A generator's steel enclosure has four doorways, each with a pair of doors. Rain and engine noise must not get past the upright edges of the doors.

- Each doorway is 1,082 mm high. At both sides a flat ledge, 20 mm wide, stands 33 mm behind the doors' outer face.
- A shut door's folded edge is 2 mm thick and reaches 25 mm deep. It lies 5 to 7 mm from the side of the doorway.
- Along the top and bottom run seals that take up the first 11 mm at each end of the height. The upright seal must meet them without a gap.
- Doors are shut by hand and may hang slightly out of line.
- Sun, rain and -10 to 40 °C, for years.
- Eight per enclosure, which makes 4,000 a year.

A shut door leaves 33 - 25 = 8 between its edge and the ledge. The seal has to fill that along the whole height, and still do so when a door hangs a little crooked. I use a hollow EPDM section, which stands sun and rain. It is extruded and cut to length: 4,000 pieces are 4.2 km a year.

- **Height 10:** the door squeezes it by 2, a fifth of its height.
- **Hollow, with a wall of 1.5:** the bulb folds in under a hand's push, where solid rubber would hold the door off.
- **Width 10:** glued 1 from the doorway's side, its middle lies at 6, right under the door's edge.
- **Flat base, rounded top:** the base takes the glue.
- **Length 1,060:** 1,082 less 11 at each end, so it butts against the top and bottom seals.

The part in build123d (millimetres):

```python
"""Jamb seal. Drawn lying along x, with its base on z = 0 and its rounded top toward -z."""

from build123d import *

WALL_H = 1296
HEADER_H = 107
OPENING_H = WALL_H - 2 * HEADER_H
SEAL_W = 10
SEAL_H = 10
SEAL_WALL = 1.5
SEAL_IN = 1
CUT = Mode.SUBTRACT
height = SEAL_H
length = OPENING_H - 2 * (SEAL_IN + SEAL_W)
on = Plane.YZ.rotated((180, 0, 0))

with BuildPart() as p:
    with BuildSketch(on) as section:
        Rectangle(SEAL_W, height, align=(Align.CENTER, Align.MIN))
        fillet(section.vertices().group_by(Axis.Y)[-1], 4)
        fillet(section.vertices().group_by(Axis.Y)[0], 2)
        offset(amount=-SEAL_WALL, mode=CUT)
    extrude(amount=length / 2, both=True)

result = p.part
```
